A robot's shoulder motor hangs its shaft down over the base flange, and this part holds it there. Take the point on the flange under the shaft as datum, with the belt leaving toward −x. The flange has M5 threads, 12 mm deep, at x −14 and 48, y ±49. A motor plate, 84 × 114 mm, must seat 38 mm up, on M5 screws at x ±28, y ±49; it slides 2 mm either way along x. A tension block beside it needs two M3 threads at x 52, y ±8, in the same face. The pulley under the plate has 70 mm flanges. Allow 300 N of belt pull and a 2.2 kg motor. The base cover's wall stands at x 61, y ±73, with a boss in to y −61 at x −12.5. We need 500 a year.

The plate needs support on both sides of a pulley that moves, while the belt needs a free way out. That makes a horseshoe, open toward −x. I mill it from 6061 plate: the outline is simple, and the seat and all threads are cut from above.

The opening is 80 mm wide, which leaves 5 mm beside the pulley's flanges. It ends at x 40, so 3 mm remain when the motor is drawn fully back. The legs are 18 mm wide and the back 17.5 mm, enough for the screws and for the tension block's 10 mm foot.

The front fixing screws lie under the motor plate, so all four heads are sunk 16 mm. That leaves 22 mm under each head, and an M5 × 30 screw gets 8 mm of thread in the flange. The plate's own threads are 12 mm deep. The upper and lower edges are broken by 0.4 mm.

The part in FreeCAD (millimetres):

```python
"""J1 motor stand."""

import math
import FreeCAD as App
import Part
from FreeCAD import Vector

DOWN = Vector(0, 0, -1)
PITCH = {3: 0.5, 5: 0.8}  # ISO coarse
DRILL_POINT = 140
EDGE_BREAK = 0.4  # on the cut edges that a hand meets


def grid(length, width, x=0, y=0):
    return [(x + a * length / 2, y + b * width / 2) for a, b in ((-1, -1), (1, -1), (1, 1), (-1, 1))]


def both_sides(xs, y):
    return [(x, -y) for x in xs] + [(x, y) for x in reversed(xs)]


def drilled(spots, z, d, depth):
    """Flat-ended holes, down from z."""
    return [Part.makeCylinder(d / 2, depth + 1, Vector(x, y, z + 1), DOWN) for x, y in spots]


def tapped(spots, z, d, depth):
    """Threaded holes at their major diameter, with the core drilled deeper."""
    core = (d - PITCH[d]) / 2
    drilled_to = depth + 2 * PITCH[d]
    point = core / math.tan(math.radians(DRILL_POINT / 2))
    tools = []
    for x, y in spots:
        thread = Part.makeCylinder(d / 2, depth + 1, Vector(x, y, z + 1), DOWN)
        drill = Part.makeCylinder(core, drilled_to, Vector(x, y, z), DOWN)
        tip = Part.makeCone(core, 0, point, Vector(x, y, z - drilled_to), DOWN)
        tools.append(thread.fuse(drill.fuse(tip)))
    return tools


FACE_80 = dict(plate=(84, 114), slots=(56, 98))
TENSIONER = dict(length=10, screws=16, gap=5)
STAND = dict(front=-35, back=57.5, width=116, room=80, height=38, corner=6)  # origin under the motor
STAND_SCREWS = both_sides([-14, 48], 49)


def tensioner_x(face):
    return face["plate"][0] / 2 + TENSIONER["gap"] + TENSIONER["length"] / 2


def tensioner_screws(x):
    return both_sides([x], TENSIONER["screws"] / 2)


STAND_HOLES = dict(
    screws=drilled(STAND_SCREWS, STAND["height"], 5.5, STAND["height"] + 1),
    heads=drilled(STAND_SCREWS, STAND["height"], 9.5, 16),
    plate=tapped(grid(*FACE_80["slots"]), STAND["height"], 5, 12),
    tensioner=tapped(tensioner_screws(tensioner_x(FACE_80)), STAND["height"], 3, 8))


def stand_block():
    """A horseshoe round the motor's pulley, open toward -x, where the belt leaves."""
    front, back, width = STAND["front"], STAND["back"], STAND["width"]
    room, height = STAND["room"], STAND["height"]

    def upright_edges(shape):
        return [e for e in shape.Edges if abs(e.CenterOfMass.z - height / 2) < 0.01]

    block = Part.makeBox(back - front, width, height, Vector(front, -width / 2, 0))
    block = block.cut(Part.makeBox(2 * room, room, height + 2, Vector(-1.5 * room, -room / 2, -1)))
    inner = [e for e in upright_edges(block) if abs(e.CenterOfMass.x - room / 2) < 0.01]
    block = block.makeFillet(20, inner)
    outer = [e for e in upright_edges(block)
             if e.CenterOfMass.x < front + 1 or e.CenterOfMass.x > back - 1]
    return block.makeFillet(STAND["corner"], outer)


stand = stand_block()
rims = [e for e in stand.Edges
        if e.CenterOfMass.z < 0.01 or e.CenterOfMass.z > STAND["height"] - 0.01]
stand = stand.makeChamfer(EDGE_BREAK, rims)
for tools in STAND_HOLES.values():
    for tool in tools:
        stand = stand.cut(tool)

result = stand
Part.show(result)
```
